- Four of these carry a round aluminium tank while it is lifted into a welding machine. On them the tank also moves about 50 mm endwise, into and out of the machine's end fixtures.
- The tank is 696 mm across with a 2.5 mm wall and weighs up to 100 kg. Its shell is polished and must not be scratched.
- The rollers touch it 45° to either side of the bottom. Their axes lie square to the tank's axis, tangent to its shell.
- Each turns on a fixed steel pin, 12 mm in diameter, between bracket cheeks 93.2 mm apart. The bracket's floor is 32.6 mm from the pin's axis, and the cheeks reach 14 mm from that axis toward the tank.
- If the tank rocks, two rollers may carry everything.
- No lubrication, since grease would spoil the weld.
- 80 a year.

Polished aluminium, no grease and slow, short movements all point to acetal: it is softer than the shell and runs dry on a steel pin. At 80 a year the roller is turned from 40 mm rod, with no mould to pay for.

With two rollers carrying the tank, each takes 1,000 N / (2 × cos 45°) = 707 N. Roller and tank cross at right angles, so they meet at a point; whether that load marks the 2.5 mm wall is to be tested. At 92 mm the roller nearly fills the bracket, with about 1.2 mm of play between the cheeks, so it can't wander along its pin. The ends have 1 mm chamfers.

The bore is 12.3 mm, loose enough to turn freely. Pressure on the pin is 707 / (12 × 92) = 0.6 MPa, light for dry acetal, so no bush is needed. The 40 mm diameter stands 6 mm above the cheeks, which keeps them off the tank, and clears the bracket's floor by 12.6 mm.

CAD program (CadQuery, mm):

```python
"""Cradle roller."""

import cadquery as cq

CUT_PLAY = 0.3  # of the bore on its pin
ROLLER_D = 40
ROLLER_L = 92
ROLLER_PIN_D = 12

bore = ROLLER_PIN_D + CUT_PLAY
outside = ROLLER_D
length = ROLLER_L
edge = 1

result = (
    cq.Workplane("XY")
    .circle(outside / 2)
    .circle(bore / 2)
    .extrude(length)
    .faces("|Z")
    .edges()
    .chamfer(edge)
)
```
